- Covers the duct in which hoses and cables cross a glass lifter's frame. One sits above the hub; the same piece, turned round, sits below. 400 a year.
- Datum: hub centre; x sideways, y up, depth from the glass.
- Carried by two brackets, 20 mm wide, at x ±138. Their end faces are at y 194.4 and 272.8, each with an M4 nut at depth 131.
- Side covers, with their front at depth 145, begin at x ±222. Below y 192 they reach in to x ±155; between them is an open recess.
- A frame tube lies behind, with its front at depth 115.5. A strap 2 mm thick runs round the lower one, at the middle.
- Foam tape, 4 mm thick, lies on the frame's front from x ±203 outward, at y 263 to 275. The outer edge presses into it, against rain.
- Rain, dust, knocks; no load.

I make it a channel of 1.9 mm 5052 sheet, cut by laser and folded, 443 mm long and 82.5 mm high, with its face flush with the side covers. The ends stop at x ±221.5 and leave a 0.5 mm seam.

The outer edge is folded over its full length. The inner one is folded only between x ±155, where it forms the wall of the open recess; beyond that it meets the side covers edge to edge and stays flat. A notch of 2 x 5 mm at each end of the short fold lets it bend without tearing the flat part.

Both flanges are 27 mm deep and stop 2.5 mm short of the frame tube. That clears the strap by 0.5 mm, and presses the outer flange 1.5 mm into the foam tape. They straddle the brackets, with 0.3 mm of play at the outer one, and each has two 5 mm holes for M4 screws. Being symmetrical about its middle, one piece serves above and below.

The part in CadQuery (millimetres):

```python
"""Cover strip, as it sits above the hub. The origin lies on the hub's axis in the strip's front face, at depth 145; z points away from the glass."""

import math
import cadquery as cq

SHEET = 1.9
HOUSING_Y = 275
RECESS_X, RECESS_Y, SEAM_X, SEAM_GAP = 155, 192, 222, 0.5
COVER_FACE, COVER_FLANGE, COVER_SCREW_DEPTH = 145, 27, 131
SADDLE_X = 138


def fold(y, inward, half_length):
    """A bend and its flange, with the outside face at y; the strip's face lies toward inward."""
    inner, bend = y + inward * SHEET, y + inward * 2 * SHEET
    c = math.sqrt(0.5)
    return (
        cq.Workplane("YZ")
        .moveTo(bend, 0)
        .threePointArc((bend - inward * 2 * SHEET * c, -2 * SHEET * (1 - c)), (y, -2 * SHEET))
        .lineTo(y, -COVER_FLANGE)
        .lineTo(inner, -COVER_FLANGE)
        .lineTo(inner, -2 * SHEET)
        .threePointArc((bend - inward * SHEET * c, -2 * SHEET + SHEET * c), (bend, -SHEET))
        .close()
        .extrude(half_length, both=True)
    )


end, low, relief = SEAM_X - SEAM_GAP, RECESS_Y + SEAM_GAP, 5
right = [
    (RECESS_X, low + 2 * SHEET),
    (RECESS_X, low + relief),
    (RECESS_X + 2, low + relief),
    (RECESS_X + 2, low),
    (end, low),
    (end, HOUSING_Y - 2 * SHEET),
]
strip = (
    cq.Workplane("XY")
    .polyline(right + [(-x, y) for x, y in reversed(right)])
    .close()
    .extrude(-SHEET)
    .union(fold(HOUSING_Y, -1, end))
    .union(fold(low, 1, RECESS_X))
)

# screw holes through both flanges
strip = (
    strip.copyWorkplane(cq.Workplane("XZ", origin=(0, low, COVER_SCREW_DEPTH - COVER_FACE)))
    .pushPoints([(SADDLE_X, 0), (-SADDLE_X, 0)])
    .hole(5)
)

result = strip
```
